A stand carries driven rollers at 1,900 mm above the floor. Each of its two sides has a pair of 80 mm square legs, 970 mm apart between their faces, under a deep top beam whose underside is at 1,680. Each foot is held to the floor by a single M12 anchor, beside the leg and in line with it across the stand.

Tall legs like these sway lengthwise. Give each pair a cross-piece partway up, centred at 1,080 mm. If a sack jams, the roller drive pulls with 64 Nm on a 30 mm radius, about 2.1 kN along the stand, shared by both sides. The stand is never taken apart. 120 a year.

Each side takes 1.07 kN, so 533 N a leg. The cross-piece keeps the legs from bending as one long post, and for that it must resist bending at its ends, not just push and pull. A flat bar or a rod wouldn't.

A foot on one anchor can tilt lengthwise, so it counts as a hinge. Leg moments from below and above meet at the joint: 533 x 1,080 + 533 x 300, about 736 Nm. S235 tube of 60 x 80 x 3, standing on its narrow side, has a section modulus of 17.8 cm³ and sees 41 MPa.

The 60 mm width is chosen for the weld. Centred on an 80 mm leg, it leaves 10 mm on each side, of which 5.5 mm are flat metal for a fillet, clear of the leg's round corners. The tube is sawn square to 970 mm and has no holes.

The part in CadQuery (millimetres):

```python
"""Shaper rail. x runs from one leg's face to the other's; y and z start from the tube's middle, 1,080 above the floor."""

import cadquery as cq

SHAPER_X = (4050, 5180)
LEG = 80

SHAPER_LENGTH = SHAPER_X[1] - SHAPER_X[0]
w = 60
h = LEG
wall = 3
length = SHAPER_LENGTH - 2 * LEG

# Hollow section, its corners rounded by 1.5 walls.
outer = cq.Workplane("YZ").rect(w, h).extrude(length).edges("|X").fillet(1.5 * wall)
inner = (
    cq.Workplane("YZ")
    .rect(w - 2 * wall, h - 2 * wall)
    .extrude(length)
    .edges("|X")
    .fillet(0.5 * wall)
)

result = outer.cut(inner)
```
